- End piece that connects a robot's forearm tube to its first wrist housing.
- Datum: the middle of the seam between them, z toward the tube.
- Housing: a 68 mm socket with its floor at z = −5 and its mouth at z = 4. Six countersunk holes for M3 screws point inward at z = 0, at 15.5°, 67.5°, 127.5°, 187.5°, 247.5° and 307.5°; the faces of the screw heads lie 37.1 mm from the axis. The barrel is 77 mm across.
- Tube: 75 mm outside, starting at z = 5.4, bored to 70.8 mm for 20 mm. A keyway 3.03 mm wide and 6.5 mm long runs inside its end at 180°.
- A 3 mm bundle of wires passes through the middle.
- Load: 28 N m in any direction.
- The housing must come off and go back at the same angle. 6,000 a year.

Two round fits on one axis make this a turned part, cut from 6061-T6 tube.

The wrist side is a 67.96 mm spigot that bottoms on the socket's floor. Its wall is 6 mm, which gives each M3 × 8 screw 4.9 mm of thread. At 28 N m of twist a screw carries 28 / 0.034 / 6 = 137 N. In bending the farthest screw carries up to twice that, 275 N, or 55 MPa on its 5.03 mm², which is still little. The holes follow the housing's uneven pattern, so the angle cannot be mistaken.

The tube side is a sleeve 70.68 mm across and 19.5 mm long, bonded with a gap of 0.06. Twist puts 28,000 / (4,330 × 35.3) = 0.18 MPa on the glue, and bending about twice that, 0.37 MPa, which is little. The sleeve's wall is 2.8 mm. A cross hole of 2.99 mm at z = 9.4 holds a pressed pin that stands in the keyway and fixes the angle while the glue cures.

Between the two, a collar stops the tube and slopes from 77 to 75 mm. It clears the housing by 0.2 mm, so that only the socket's floor sets the depth.

The model, in FreeCAD:

```python
"""Forearm spigot."""

import math
import FreeCAD as App
import Part
from FreeCAD import Vector

SMALL = dict(r=38.5, band=8)
SPIGOT_R = 34
SPIGOT_DEPTH = 5
WRIST_LANDS, ODD_SCREW = [7.5 + 60 * k for k in range(6)], 8  # one screw stands off its pitch and clocks the connection
WRIST_SCREWS = [WRIST_LANDS[0] + ODD_SCREW, *WRIST_LANDS[1:]]  # all six countersunk
FOREARM_TUBE = (75, 2.5)
LAP = 20
GLUE_GAP = 0.06
KEY_PIN = (3, 6)
KEY_TIGHT = 0.01
KEY_AT = 4
FOREARM_COLLAR, FOREARM_END = SMALL["band"] / 2 + 0.2, SMALL["band"] / 2 + 1.4  # faces of the collar that the tube stops on


def polar(r, angle, z=0):
    return Vector(r * math.cos(math.radians(angle)), r * math.sin(math.radians(angle)), z)


def chamfered(profile):
    """The corners (r, z) of a turned profile; a third number chamfers that corner."""
    points = []
    for k, p in enumerate(profile):
        cut = len(p) > 2
        for q in (profile[k - 1], profile[(k + 1) % len(profile)]) if cut else ():
            share = p[2] / math.dist(p[:2], q[:2])
            points.append((p[0] + (q[0] - p[0]) * share, p[1] + (q[1] - p[1]) * share))
        points += [p] * (not cut)
    return points


def section(profile):
    points = [Vector(r, 0, z) for r, z in chamfered(profile)]
    return Part.Face(Part.makePolygon(points + points[:1]))


def drilled(d, depth, r, angle, z=0):
    """A drill pointing at the axis, to a depth below radius r; it starts 1 mm outside."""
    return Part.makeCylinder(d / 2, depth + 1, polar(r + 1, angle, z), polar(-1, angle))


def tube_seat(tube):
    return tube[0] / 2 - tube[1] + 0.4


def forearm_spigot_profile():
    seat, collar, bore, top = tube_seat(FOREARM_TUBE) - GLUE_GAP, FOREARM_TUBE[0] / 2, SPIGOT_R - 6, FOREARM_END + LAP - 0.5
    return [(bore, -SPIGOT_DEPTH, 0.5), (SPIGOT_R - 0.02, -SPIGOT_DEPTH, 0.4), (SPIGOT_R - 0.02, FOREARM_COLLAR), (SMALL["r"], FOREARM_COLLAR),
            (SMALL["r"], FOREARM_COLLAR + 0.5), (collar, FOREARM_END), (seat, FOREARM_END), (seat, top, 0.6), (seat - 2.8, top),
            (seat - 2.8, FOREARM_END + 2), (bore, FOREARM_COLLAR)]


spigot = section(forearm_spigot_profile()).revolve(Vector(0, 0, 0), Vector(0, 0, 1), 360)
for a in WRIST_SCREWS:
    spigot = spigot.cut(drilled(3, 7, SPIGOT_R, a))
spigot = spigot.cut(drilled(KEY_PIN[0] - KEY_TIGHT, KEY_PIN[1], tube_seat(FOREARM_TUBE) - GLUE_GAP, 180, FOREARM_END + KEY_AT))

result = spigot
Part.show(result)
```
